Inside a solar cable connector, a crimped contact is pushed in from the rear and must then stay in against a 50 N pull; this part is the shoulder that its barbs catch on. It goes into a polycarbonate body from behind, in an 8.2 mm seat that ends at a forward step with a 6.4 mm hole, and that step is the datum. The contact is a 4.8 mm tube with four sprung steel barbs, each 4 mm long and 1.5 mm wide, 5.9 mm across their tips, which come to rest 0.3 mm ahead of the datum. The band that carries the barbs is 5.1 mm across its corners. Behind it three pips stand on the tube, 5.4 mm across, and come to rest 2 mm behind the datum. Four million are needed a year, and no fastener may stand in the contact's way.

A forward-facing shoulder in a closed bore can't be moulded in place, so it comes as a separate ring. I mould it in the same polycarbonate as the body, so that the two weld together.

The bore is 5.3 mm: it clears the 4.8 mm tube and the band's 5.1 mm corners, and leaves the barbs a catch of 0.3 mm, a little more at their corners. Behind it a funnel opens to 6 mm, with a 6.8 mm lead-in, and folds the barbs flat as the contact passes. The pips, too wide for the bore, end up in the funnel, clear of its wall.

The outside is 8.1 mm and slightly larger at the back, for draft. On the front face stands a small pointed ridge, 7.3 mm across and 0.3 mm high, midway across the step. Ultrasonic welding melts it into the body. The ring is 4.5 mm long, with a flat back for the welding horn.

The model, in build123d:

```python
"""Collar. Welded in by a horn on its back. Its funnel folds the barbs, which then catch on the face x = 0"""

from math import radians, tan
from build123d import *

DRAFT = 0.6
LEAD_IN = 0.4
COLLAR_D, COLLAR_L, COLLAR_BORE, COLLAR_LAND, FUNNEL_D = 8.1, 4.5, 5.3, 1, 6
DIRECTOR_D, DIRECTOR_W, DIRECTOR_H = 7.3, 0.4, 0.3  # the collar's energy director, which melts into the housing's step
TAPER = 2 * tan(radians(DRAFT))


def half_section(*rows):
    """The face between the X axis and an outline of (x, diameter) rows, to revolve."""
    with BuildSketch() as face:
        Polygon((rows[-1][0], 0), *[(x, d / 2) for x, d in reversed(rows)], (rows[0][0], 0), align=None)
    return face.sketch


def collar_bore():
    return half_section((-COLLAR_L, FUNNEL_D + 2 * LEAD_IN), (LEAD_IN - COLLAR_L, FUNNEL_D), (-2 * COLLAR_LAND, FUNNEL_D - 0.1),
                        (-COLLAR_LAND, COLLAR_BORE), (0, COLLAR_BORE))


with BuildPart() as collar:
    revolve(half_section((-COLLAR_L, COLLAR_D + TAPER * COLLAR_L), (-LEAD_IN, COLLAR_D), (0, COLLAR_D - 0.2)), Axis.X)
    revolve(collar_bore(), Axis.X, mode=Mode.SUBTRACT)
    with BuildSketch():
        with Locations((0, DIRECTOR_D / 2)):
            Polygon((0, -DIRECTOR_W / 2), (DIRECTOR_H, 0), (0, DIRECTOR_W / 2), align=None)
    revolve(axis=Axis.X)

result = collar.part
```
